This closes the top of a quadcopter's equipment cage and carries whatever a crew adds for a job. From the rotors' centre, with the cameras toward -y, it rests on eight M3 columns at x ±46, y ±60 and ±122 mm. It must take 0.2 kg of payload on four M3 screws on a 45 mm square, over the centre so that the aircraft stays level. A 48 g video transmitter, 60 x 34 mm, is taped beneath it at y 87. A stop button with an M12 thread belongs at x 0, y 122, and a radio stick of 16 x 8 mm section must be drawn out upward at x 18, y -87. Ten a year, used indoors.

Payload is the lasting load, and it is small. Taken as a strip 120 mm long between columns, a 1 mm aluminium sheet under 2 N sees about 4 MPa and sags about 0.1 mm. A thumb on the stop button pushes harder, say 20 N. Taken as a strip 36 mm wide between the rear columns, 92 mm apart, and less the button's hole, the sheet then sees 20 x 92 / 4 = 460 N mm and about 116 MPa. That is under half the alloy's yield of about 240 MPa, and the sheet springs back from a sag of less than 2 mm. Thicker sheet would only add mass, since each millimetre weighs 77 g.

I use 6061-T6, laser-cut flat and anodised. Every feature is a through cut, so ten a year need no tooling.

The plate measures 104 x 280 mm, which leaves 6 mm from the column holes' centres to the long edges. Columns and payload have 3.2 mm holes, and the payload square is centred on the rotors. The button's hole is 12.2 mm. A 20 x 12 mm slot leaves 2 mm round the radio stick, so it comes out without lifting the roof. Elsewhere the sheet stays whole, which gives the transmitter's tape a full, flat face.

The part in build123d (millimetres):

```python
"""Cage roof."""

from build123d import *

M3_CLEAR = 3.2
CAGE_W, CAGE_L, CAGE_T, CAGE_CORNER = 104, 280, 1, 4
COLUMN_X = 46
COLUMN_END = 122
COLUMN_MID = 60
PAYLOAD_HOLES = 45  # M3 on a square in the roof, over the rotors' centre
STICK_SLOT = (20, 12)  # the telemetry stick is drawn out through the roof
BUTTON_Y = COLUMN_END
BUTTON_HOLE = 12.2
COMPUTER_Y = -83
USB_AT = (18, -4)


def pair(x, y):
    return [(-x, y), (x, y)]


def four(x, y):
    return pair(x, -y) + pair(x, y)


FRONT_COLUMNS, MID_COLUMNS, REAR_COLUMNS = pair(COLUMN_X, -COLUMN_END), four(COLUMN_X, COLUMN_MID), pair(COLUMN_X, COLUMN_END)
COLUMNS = FRONT_COLUMNS + MID_COLUMNS + REAR_COLUMNS

with BuildPart() as roof:
    with BuildSketch():
        RectangleRounded(CAGE_W, CAGE_L, CAGE_CORNER)
        with Locations((USB_AT[0], COMPUTER_Y + USB_AT[1])):
            RectangleRounded(*STICK_SLOT, 2, mode=Mode.SUBTRACT)
    extrude(amount=CAGE_T)
    with Locations(*COLUMNS, *four(PAYLOAD_HOLES / 2, PAYLOAD_HOLES / 2)):
        Hole(M3_CLEAR / 2)
    with Locations((0, BUTTON_Y)):
        Hole(BUTTON_HOLE / 2)

result = roof.part
```
